Behind the steering drive of an upright motor spindle we need a guard that also carries cables. Positions are (mm left of the spindle axis, mm above the motor's underside).

- It lies on the motor's flat back, which ends 100 left. M6 threads: 77 and 92 left, at heights 20, 195 and 375.
- A mounting pad begins 68 left and stands 12 mm proud of that back. Beside it, on the motor's back, nothing may stand higher, screw heads included.
- Tie a 19 mm conduit at (195, -105), running sideways, and at (224, 90), (125, 350) and (125, 620), running upwards; servo cables at (155, 560) and an 8 mm hose at (98, 570), also upwards.
- Hold an M16 x 1.5 blanking plug at (250, 215).
- Withstand 150 N backwards at (385, 588).
- Reach at most 450 left.
- Turning parts fill a 400 mm circle round the axis, up to height -207.
- Wood dust, 40 C; 150 a year.

A large flat shape with two folds, 150 times a year, is work for laser and press brake, so the guard is 5 mm S235 sheet, powder-coated against rust. With a 6 mm screw head on it, the sheet stands 11 mm off the motor, inside the pad's 12 mm. It also gives the M16 plug three threads.

The right edge stops 1 mm from the pad. The foot, at -202 mm, stays 5 mm above the turning parts. A wing reaches 396 mm left to the loaded corner. The weakest line there is about 200 mm long and 210 mm from the load: 150 x 210 / (200 x 25/6) = 38 MPa, which is low for this steel.

Two edges are folded back, 40 mm deep on the left and 160 mm on the right of the tail, and stiffen the sheet below the wing. Slots at the fold ends keep the bends from tearing. The plug's hole ends only 4 mm from the left bend, which would pull it oval, so it is drilled and tapped after folding, not cut with the blank. Each cable tie loops round a 6 mm bridge between two 5 x 8 mm slots, so no clips are needed.

The model, in build123d:

```python
"""Rear guard. x runs right from the spindle axis, so places on the left are negative; y runs up from the motor's underside, and z forward from the motor's back."""

from build123d import *

DOWN = (Align.CENTER, Align.CENTER, Align.MAX)
CUT = Mode.SUBTRACT
CLEAR = {3: 3.4, 4: 4.5, 5: 5.5, 6: 6.6, 8: 9}
MOUNT_W = 136
GUARD_ROWS, GUARD_LEVELS = (-92, -77), (20, 195, 375)
GUARD_SCREWS = [(x, z) for x in GUARD_ROWS for z in GUARD_LEVELS]
GUARD_T, GUARD_BEND, GUARD_LEFT, GUARD_RIGHT, GUARD_FOOT, GUARD_TOP, GUARD_TAB = 5, 5, -272, -163, -202, 660, (-MOUNT_W / 2 - 1, -30)
GUARD_WING = [(-335, GUARD_TOP), (-402, 588), (-320, 450), (GUARD_LEFT, 425)]
GUARD_FLANGES = [(GUARD_LEFT, 1, 410, 40), (GUARD_RIGHT, -1, -45, 160)]  # outside at, turned to, top, depth
BLANK_AT, BLANK_D, TIE_SLOT, TIE_BRIDGE = (-250, 215), 16, (5, 8), 6
TIES = [(-195, -105, 90), (-224, 90, 0), (-125, 350, 0), (-125, 620, 0), (-155, 560, 0), (-98, 570, 0)]  # and the turn of each


def above(points, z):
    return [Pos(x, y, z) for x, y in points]


def holes(places, d, depth):
    with Locations(*places):
        Cylinder(d / 2, depth, align=DOWN, mode=CUT)


def guard_face():
    """The flat front of the guard, with reliefs where the flanges end."""
    with BuildSketch() as face:
        Polygon((GUARD_LEFT, GUARD_FOOT), (GUARD_RIGHT, GUARD_FOOT), (GUARD_RIGHT, GUARD_TAB[1]), GUARD_TAB, (GUARD_TAB[0], GUARD_TOP), *GUARD_WING, align=None)
        fillet([v for v in face.vertices() if v.X < GUARD_LEFT - 1], 25)
        for x, side, top, _ in GUARD_FLANGES:
            with Locations((x, GUARD_FOOT)):
                Rectangle(2 * (GUARD_BEND + GUARD_T), top - GUARD_FOOT, align=(Align.CENTER, Align.MIN), mode=CUT)
            with Locations((x, top)):
                SlotOverall(2 * (GUARD_BEND + 2 * GUARD_T), GUARD_T + 1, align=(Align.CENTER, Align.MIN), mode=CUT)
        with Locations(*GUARD_SCREWS):
            Circle(CLEAR[6] / 2, mode=CUT)
        with Locations(*[Location((x, z), turn) for x, z, turn in TIES]):  # bridges for cable ties
            with GridLocations(TIE_BRIDGE + TIE_SLOT[0], 0, 2, 1):
                Rectangle(*TIE_SLOT, mode=CUT)
    return face.sketch


with BuildPart() as guard:
    extrude(guard_face(), amount=-GUARD_T)
    for x, side, top, depth in GUARD_FLANGES:
        outer = GUARD_BEND + GUARD_T
        with BuildSketch(Plane((x + side * outer, GUARD_FOOT, -outer), x_dir=(1, 0, 0), z_dir=(0, -1, 0))):
            Circle(outer)
            Circle(GUARD_BEND, mode=CUT)
            with Locations((-side * outer / 2, outer / 2)):
                Rectangle(outer, outer, mode=Mode.INTERSECT)
            with Locations((-side * (outer - GUARD_T / 2), 0)):
                Rectangle(GUARD_T, depth - outer, align=(Align.CENTER, Align.MAX))
        extrude(amount=GUARD_FOOT - top)
    holes(above([BLANK_AT], 0), BLANK_D, GUARD_T)

result = guard.part
```
